An aluminium cooling plate is glued over a window in the bottom of a plastic boat, so that water touches it. This part backs up the glue from outside.

- Window: 45 x 81 mm in a skin about 2 mm thick that varies from boat to boat.
- The plate's raised middle, 44 x 80 mm, fills the window and is nominally flush with the skin's outer face.
- Inside, the plate's flange lies on 1.7 mm of soft adhesive, which the screws must not squeeze out.
- Ten M3 threads in the flange, from the window's centre: (±26, ±44), (±28, ±15), (0, ±46). Screws enter from below.
- The bottom is flat for 82 mm across the boat.
- As much of the plate as possible must stay wet.
- Always under water, at up to 5 m/s.
- Yearly need: 300.

The screws must clamp without crushing the soft bed. So the ring's opening, 38 x 74 mm, is smaller than the plate's raised middle. It laps the metal by 3 mm all round and stops there. But the screws stand 6 to 9 mm outside that metal, so tightening them further would tilt the band and squeeze the bed after all. Alone, the 2 mm band yields at about 150 N a screw, which an M3 screw gives at only 0.1 N·m or so beyond the drag of its thread. So each screw is turned only until the ring touches the plate, and a nylon patch on its thread holds it there. The opening still leaves about 2,800 mm² of the plate wet.

Outside, the ring measures 68 x 104 mm, which gives the outermost holes 6 mm to the edge and stays on the flat of the hull. Its band is 15 mm wide. Neighbouring screws are at most 30 mm apart, so 2 mm of sheet is enough to hold the skin down between them, and it stands little into the flow.

I cut it from 5052-H32, which resists water well and is close to the plate's own metal. It has clearance holes only, so it is tumbled and anodised all over without masking.

The part in build123d (millimetres):

```python
"""Clamp ring."""

from build123d import *

SIDES = (1, -1)
CLEAR = {3: 3.4, 4: 4.5, 5: 5.5}  # clearance holes, ISO 273 medium
COOLER_FLANGE = (68, 104)
COOLER_R = 8
CLAMP_T = 2
CLAMP_OPENING = (38, 74)
COOLER_SCREWS = [(side * x, y) for side in SIDES for x, y in ((26, -44), (28, -15), (28, 15), (26, 44))] + [(0, -46), (0, 46)]
opening = CLAMP_OPENING
thickness = CLAMP_T

with BuildPart() as ring:
    with BuildSketch():
        RectangleRounded(*COOLER_FLANGE, COOLER_R)
        RectangleRounded(*opening, COOLER_R, mode=Mode.SUBTRACT)
        with Locations(COOLER_SCREWS):
            Circle(CLEAR[3] / 2, mode=Mode.SUBTRACT)
    extrude(amount=thickness)

result = ring.part
```
